- Links a wire ring, which steadies a glass fermenter vessel, to the top of a post.
- Datum: ring centre, in the plane of the post's top face; x toward the post.
- Ring: 5 mm stainless wire on a mean radius of 79, lying just below the datum plane. The ear is joined to it permanently.
- Ring covering: silicone tubing, 8 mm outside, starts 20° to each side of the x axis and must stay free.
- Post: 10 mm across, centred at x 92, with an M4 thread in its end.
- The vessel weighs about 60 N but stands on its own seat; the ear takes only sideways pushes and vibration up to 20 Hz.
- Splashes, ethanol.
- 400 a year, two to each fermenter.

Only sideways forces act here, and they lie in the plane of the plate, where a flat sheet is stiff. So the ear is 1.5 mm stainless 304, laser-cut with no bends, tumbled to take off the edges, and welded to the ring. 304 matches the wire for welding, and the pair is passivated afterwards.

The inner edge is an arc of 77 mm radius. It covers the ring's 79 mm centre line, which gives a seam about 44 mm long. The ear ends about 17° from the x axis on each side, short of the silicone tubing.

From there it narrows toward the post. A 4.5 mm hole at x 92 takes the M4 screw, and the end reaches 12 mm beyond it, with 8 mm corner radii because hands pass there when the vessel is lifted.

The model, in build123d:

```python
"""Holder ear."""

from build123d import *

SHEET = 1.5
POST_X = 92
RING_R = 79
CUT = Mode.SUBTRACT


def outline(points, plane=Plane.XY):
    """A sketch through (u, v) points; a third number rounds that corner."""
    with BuildSketch(plane, mode=Mode.PRIVATE) as sketch:
        Polygon(*[p[:2] for p in points], align=None)
        for u, v, radius in (p for p in points if len(p) == 3):
            fillet(sketch.vertices().sort_by_distance((u, v))[0], radius)
    return sketch.sketch


def rod(d, start, end, mode=Mode.ADD):
    with Locations((0, 0, (start + end) / 2)):
        Cylinder(d / 2, abs(end - start), mode=mode)


def holes(places, d, depth, sink=0):
    """Holes that enter against each place's z axis."""
    with Locations(*places):
        rod(d, 0.5, -depth, CUT)
        if sink:
            Cone(0, sink / 2, sink / 2, align=(Align.CENTER, Align.CENTER, Align.MAX), mode=CUT)


def lift(z):
    return Pos(0, 0, z)


with BuildPart() as ear:
    extrude(outline([(66, -26), (POST_X + 12, -10, 8), (POST_X + 12, 10, 8), (66, 26)]), SHEET)
    holes([lift(SHEET)], 2 * RING_R - 4, SHEET)
    holes([Pos(POST_X, 0, SHEET)], 4.5, SHEET)

result = ear.part
```
